In the universal joints of a positioning platform, a hardened steel block swings between the stainless ears of a fork, and something has to slide between them. The block has a recess 10.2 mm across round each end of its 5 mm pin, and from the recess's floor to the ear is 1.2 mm. At the block's other end the recess is 0.35 mm deeper and holds a disc spring, which presses a second one of these against the other ear, so both ends carry 55 N even with no load on the strut. The swing is slow, up to 54°, in a dry lab with a little grease. During assembly the fork slides on sideways over the block. 7,200 a year go into 150 platforms.

Stainless against hardened steel would gall under a constant load, so the sliding piece is phosphor bronze. Over its face the spring's 55 N makes about 1.1 MPa, which is mild for greased bronze at this speed.

I turn it from bar to 10.15 mm, a loose fit in the recess, with a 5.1 mm bore that stays clear of the pin. The pin is already guided by its needles and shouldn't rub here as well. The thickness is 1.2 mm, and I have one face ground, since thickness and flatness decide how evenly the spring presses.

The outer edge toward the ear has a 0.3 mm chamfer. The fork comes on from the side, and a sharp edge would catch on its mouth when the sprung washer has to be pushed back.

The part in build123d (millimetres):

```python
"""Thrust washer."""

import math
from build123d import *

EDGE = 0.3
WASHER_D = 10.15
WASHER_BORE = 5.1
WASHER_T = 1.2


def chamfered(corners):
    """Corners (diameter, z) or (diameter, z, chamfer) of a turned outline, as points (diameter, z)."""
    points = []
    for k, (d, z, *size) in enumerate(corners):
        if not size:
            points.append((d, z))
            continue
        for other in (corners[k - 1], corners[(k + 1) % len(corners)]):
            share = size[0] / math.hypot((other[0] - d) / 2, other[1] - z)
            points.append((d + (other[0] - d) * share, z + (other[1] - z) * share))
    return points


def half_section(*corners):
    with BuildSketch(Plane.XZ) as section:
        with BuildLine():
            Polyline(*[(d / 2, z) for d, z in chamfered(corners)], close=True)
        make_face()
    return section.sketch


with BuildPart() as washer:
    revolve(half_section((WASHER_BORE, 0), (WASHER_D, 0), (WASHER_D, WASHER_T, EDGE), (WASHER_BORE, WASHER_T)), Axis.Z)

result = washer.part
```
